A soft waist belt has to hold a hip drive upright on the wearer's right side. Something must spread the drive's twist into the cloth.

Datum: hip axis; x forward along the belt, y up. The drive's housing offers three spigots, 7 mm across and 1.5 mm tall, at (-30.8, -14.4), (-54.9, 55.7) and (-25.9, 46.4). M3 screws with 9 mm washers go in through the spigots' ends from the wearer's side. At 11.5 Nm the lowest spigot carries 150 N if the belt takes all the torque. The housing's face is flat as far back as x -60, then turns round the back at a 52 mm radius.

The belt behind it reaches from y 40 to 118 at the back, and down to y -30 at the hip. It has a 10 mm hole at each spigot, which lets the washer through. Sweat and rain; 2,000 a year.

The part must be stiff in its own plane yet bend round the back. Polypropylene sheet 1.5 mm thick does both, can be stitched through and does not mind sweat. Cut flat on a steel-rule die, it takes the 52 mm curve when fitted.

At 1.5 mm it is as thick as the spigots are tall, so each washer closes on both. The 7.5 mm holes leave 0.25 mm a side for fitting, and the 9 mm washers still cover them. The worst spigot presses with 150 / (7 × 1.5) = 14 MPa.

The outline runs from y -25 to 111, tall and curved, and reaches back to x -102. That gives the stitching a long lever against the twist. It stays inside the belt's edges, and its corners are rounded.

The model, in CadQuery:

```python
"""Belt stiffener right, curved as worn. The origin is on the hip axis at the wearer's centre line, 123.5 mm inside the part: x forward, y to the wearer's left, z up (the brief's y)."""

import math
import cadquery as cq


def polar(r, angle):
    return r * math.cos(math.radians(angle)), r * math.sin(math.radians(angle))


HIP_Y = 125  # centre line to the body face of a housing, with the frame pushed together for packing
EXTENSION = 30
TAIL_ANGLE = 49  # the housing's outline is a teardrop; its centre line, back from upright
CORNER_X, CORNER_R = -60, 52  # the body face turns round the wearer's back
STIFFENER_T = 1.5
BELT_Y, BELT_BACK_R = HIP_Y - STIFFENER_T, CORNER_R - STIFFENER_T
STIFFENER = [(-33, -25, 6), (-12, -25, 8), (-16, 41, 40), (-23, 73, 20), (-56, 99, 40), (-82, 111, 10), (-102, 111, 6), (-102, 87, 6), (-78, 80, 8), (-77, 42, 15)]
SPIGOT_D = 7  # three spigots of the shell stand in the stiffener; their screws go into posts on the carrier plate
BLADE_B = 29
BUMPER_R = 34
BUMPER_D = 8
OVERRUN = 2
TAIL_POSTS = [(78, -6), (50, -18)]  # along and across the teardrop's centre line
BUMPER_LEAD = OVERRUN + math.degrees(math.asin((BLADE_B + BUMPER_D) / 2 / BUMPER_R))


def outline(corners):
    """A flat face through corners (x, y, radius)."""
    face = cq.Face.makeFromWires(cq.Wire.makePolygon([cq.Vector(x, y, 0) for x, y, _ in corners], close=True))
    for x, y, radius in corners:
        corner = min(face.Vertices(), key=lambda v: (v.Center() - cq.Vector(x, y, 0)).Length)
        face = face.fillet2D(radius, [corner])
    return face


def spot(s, off=0.0):
    """The point s along the belt, forward from the hip axis, and off outside it."""
    turn, r = max(CORNER_X - s, 0) / BELT_BACK_R, BELT_BACK_R + off
    return max(s, CORNER_X) - r * math.sin(turn), BELT_BACK_R - BELT_Y - r * math.cos(turn)


def curtain(s0, s1, inner, outer, z0, z1):
    """An upright sheet along the belt, between two distances from it."""
    middle = (s0 + CORNER_X) / 2
    return (
        cq.Workplane("XY", origin=(0, 0, z0))
        .moveTo(*spot(s1, inner))
        .lineTo(*spot(CORNER_X, inner))
        .threePointArc(spot(middle, inner), spot(s0, inner))
        .lineTo(*spot(s0, outer))
        .threePointArc(spot(middle, outer), spot(CORNER_X, outer))
        .lineTo(*spot(s1, outer))
        .close()
        .extrude(z1 - z0)
    )


def wrap(corners, inner, outer):
    """A flat outline laid along the belt and cut square out of a sheet."""
    flat = outline(corners)
    box = flat.BoundingBox()
    sheet = curtain(box.xmin - 2, box.xmax + 2, inner, outer, box.ymin - 2, box.ymax + 2)
    sides = []
    for edge in flat.Edges():
        steps = 4 + int(edge.Length() / 4)
        points = [edge.positionAt(k / steps) for k in range(steps + 1)]
        rails = [
            cq.Edge.makeSpline([cq.Vector(*spot(p.x, off), p.y) for p in points], parameters=list(range(steps + 1)))
            for off in (inner - 1, outer + 1)
        ]
        sides.append(cq.Face.makeRuledSurface(*rails))
    pieces = sheet.val().split(cq.Shell.makeShell(sides)).Solids()
    return cq.Workplane(obj=min(pieces, key=lambda solid: solid.BoundingBox().zlen))


def in_tail(along, across):
    """A place given along and across the right teardrop's centre line."""
    cos, sin = polar(1, 90 + TAIL_ANGLE)
    return along * cos - across * sin, along * sin + across * cos


BELT_SCREWS = [polar(BUMPER_R, -EXTENSION - BUMPER_LEAD - 90)] + [in_tail(*p) for p in TAIL_POSTS]

spigot_holes = (
    cq.Workplane("XZ", origin=(0, 1 - BELT_Y, 0))
    .pushPoints(BELT_SCREWS)
    .circle((SPIGOT_D + 0.5) / 2)
    .extrude(STIFFENER_T + 2)
)

result = wrap(STIFFENER, 0, STIFFENER_T).cut(spigot_holes)
```
